Design the seal between a gear housing and the round motor flange that closes it. Polyglycol oil splashes inside, and water jets hit the outside.

Measured from the motor axis, the housing has a rebate that reaches out to a radius of 57.5 mm; the wall under it begins at 54.5 mm. Four M6 screws stand on a 100 mm circle at 45 degrees. Each goes through a metal pad 10 mm wide, rounded about the screw and running out to the wall, with 2.5 mm corner radii there. Behind each pad the casting offers a lug 16.6 mm wide about the same centre. The flange closes on the pads, and that leaves 1.2 mm of height for your part. It has to lie in place by itself while the motor is wound in. 3,000 a year.

Metal pads stop the flange, so the screws cannot crush the seal and its thickness alone sets the squeeze. Sheet of 1.5 mm in a 1.2 mm gap is squeezed by 20%.

The band must keep the screw holes on its dry side. It follows the wall between radii of 54.2 and 57.3 mm, and turns inward round each pad between 5.2 and 8.3 mm from the screw's centre. So it is at least 3.1 mm wide everywhere. The outer edge stays 0.2 mm off the rebate's wall and the pads: close enough to locate it, loose enough to drop in. Squeezed rubber can bulge inward.

Nitrile rubber suits oil and water, and a steel-rule die cuts this outline in one stroke. The joint's temperature should be measured, because nitrile ages quickly much above 100 °C.

CAD program (OpenSCAD, mm):

```openscad
// Flange gasket.

$fn = 256;

FLANGE_GASKET_T = 1.5;
SPIGOT_D = 115;
BELL_R = 54.5;
FLANGE_PCD = 100;
FLANGE_LUG_W = 16.6;
FLANGE_PAD_W = 10;
FLANGE_PAD_R = 2.5;
FLANGE_ANGLES = [45, 135, 225, 315];

// Round each flange screw, and from there out to the wall.
module flange_lugs(wide) {
    for (angle = FLANGE_ANGLES)
        rotate(angle)
            hull()
                for (x = [0, wide])
                    translate([FLANGE_PCD / 2 + x, 0])
                        circle(d = wide);
}

// The outline of the flange gasket's seat, along the wall and round the pads.
module flange_rebate(inset = 0) {
    fillet_r = FLANGE_PAD_R - inset;
    offset(r = fillet_r)
        offset(delta = -fillet_r)
            difference() {
                circle(r = SPIGOT_D / 2 - inset);
                flange_lugs(FLANGE_PAD_W + 2 * inset);
            }
}

module opening() {
    difference() {
        circle(r = BELL_R - 0.3);
        flange_lugs(FLANGE_LUG_W);
    }
}

linear_extrude(height = FLANGE_GASKET_T)
    difference() {
        flange_rebate(0.2);
        opening();
    }
```
